- Carries a rover's wheel shaft outside its gearbox, and keeps grease in and dirt out.
- Datum: the gearbox cover's outer face; distances run outward.
- Cover: 13 mm thick, with a 62 mm bore and six M6 threads on an 84 mm circle.
- Two taper roller bearings 30205, 52 mm outside. The backs of their cups face each other at 17.3 and 40.8 mm.
- Shaft seal 30 × 52 × 7, from 58 to 65 mm.
- The wheel hub begins at 69 mm. The wheel's middle plane is at 88 mm.
- Worst load: 1,520 N upward and 1,520 N sideways together, at a tyre radius of 241.5 mm. This puts about 10 kN on the outer bearing.
- Outdoors, with dust and splashes. 80 a year.

The outer bearing should sit as near the wheel as possible, so the housing is a tube that reaches out to 66 mm, 3 mm short of the hub. It is turned from 6061-T6 bar and anodised.

Both cups and the seal are 52 mm outside, so one straight bore takes all three. It is finished in one pass, which keeps the bearings in line. An inner shoulder would break that bore. Instead, a circlip in a 55 mm groove backs each cup.

The tube is 66 mm outside. At the inner circlip groove, 10.2 kN × 36 mm over a section modulus of 14,600 mm³ gives 25 MPa, so the wall serves the grooves and stiffness more than strength.

A 62 mm spigot centres the housing in the cover and carries an O-ring. The 104 mm flange is 13 mm thick, with six 6.6 mm holes whose screw heads clear the tube by 4 mm.

The model, in OpenSCAD:

```openscad
// Bearing housing. z runs outward along the axle; the gearbox cover's outer face, from which the brief measures, lies at z = 62.

$fn = 192;
eps = 0.01;

CLEAR_6 = 6.6;  // clearance holes
LEAD = 0.5;
COVER_FACE = 62;
B30205 = [25, 52, 16.25, 15, 13];
// comes off a shaft or spigot that slides home; the grip of a bearing's seats (m5, M7)
SLIP = 0.02;
TIGHT = 0.01;
INNER_Z = 63;
OUTER_Z = 119;
CUP_BACKS = [INNER_Z + B30205[2], OUTER_Z - B30205[2]];
SNOUT_SPIGOT = 62;
SNOUT_START = 55;
SNOUT_FLANGE = 104;
SNOUT_FLANGE_T = 13;
SNOUT_D = 66;
SNOUT_END = 128;
SNOUT_SCREW_R = 42;
ORING_D = 59;
ORING_Z = 57;
ORING_W = 2.65;
BORE_CLIP_T = 2;
BORE_GROOVE = 55;
BORE_GROOVE_W = 2.15;
BORE_GROOVES = [CUP_BACKS[0] + BORE_CLIP_T - BORE_GROOVE_W, CUP_BACKS[1] - BORE_CLIP_T];  // a circlip behind each cup, so that one bore seats both

SNOUT_SCREWS = 6;
CHAMFER = 1;

// The half section of the housing (radius, z), ready to revolve about z.
module section() {
    spigot_r = (SNOUT_SPIGOT - SLIP) / 2;
    flange_r = SNOUT_FLANGE / 2;
    flange_top = COVER_FACE + SNOUT_FLANGE_T;
    snout_r = SNOUT_D / 2;
    bore_r = (B30205[1] - TIGHT) / 2;

    polygon([
        // outside, upward
        [spigot_r - LEAD, SNOUT_START],
        [spigot_r, SNOUT_START + LEAD],
        [spigot_r, COVER_FACE],
        [flange_r, COVER_FACE],
        [flange_r, flange_top - CHAMFER],
        [flange_r - CHAMFER, flange_top],
        [snout_r, flange_top],
        [snout_r, SNOUT_END - CHAMFER],
        [snout_r - CHAMFER, SNOUT_END],
        // bore, downward
        [bore_r + CHAMFER, SNOUT_END],
        [bore_r, SNOUT_END - CHAMFER],
        [bore_r, SNOUT_START + LEAD],
        [bore_r + LEAD, SNOUT_START]
    ]);
}

module housing() {
    difference() {
        rotate_extrude()
            difference() {
                section();
                translate([ORING_D / 2, ORING_Z])
                    square([5, ORING_W]);
                for (z = BORE_GROOVES)
                    translate([0, z])
                        square([BORE_GROOVE / 2, BORE_GROOVE_W]);
            }
        for (k = [0 : SNOUT_SCREWS - 1])
            rotate([0, 0, k * 360 / SNOUT_SCREWS])
                translate([SNOUT_SCREW_R, 0, COVER_FACE - eps])
                    cylinder(d = CLEAR_6, h = SNOUT_FLANGE_T + 2 * eps);
    }
}

housing();
```
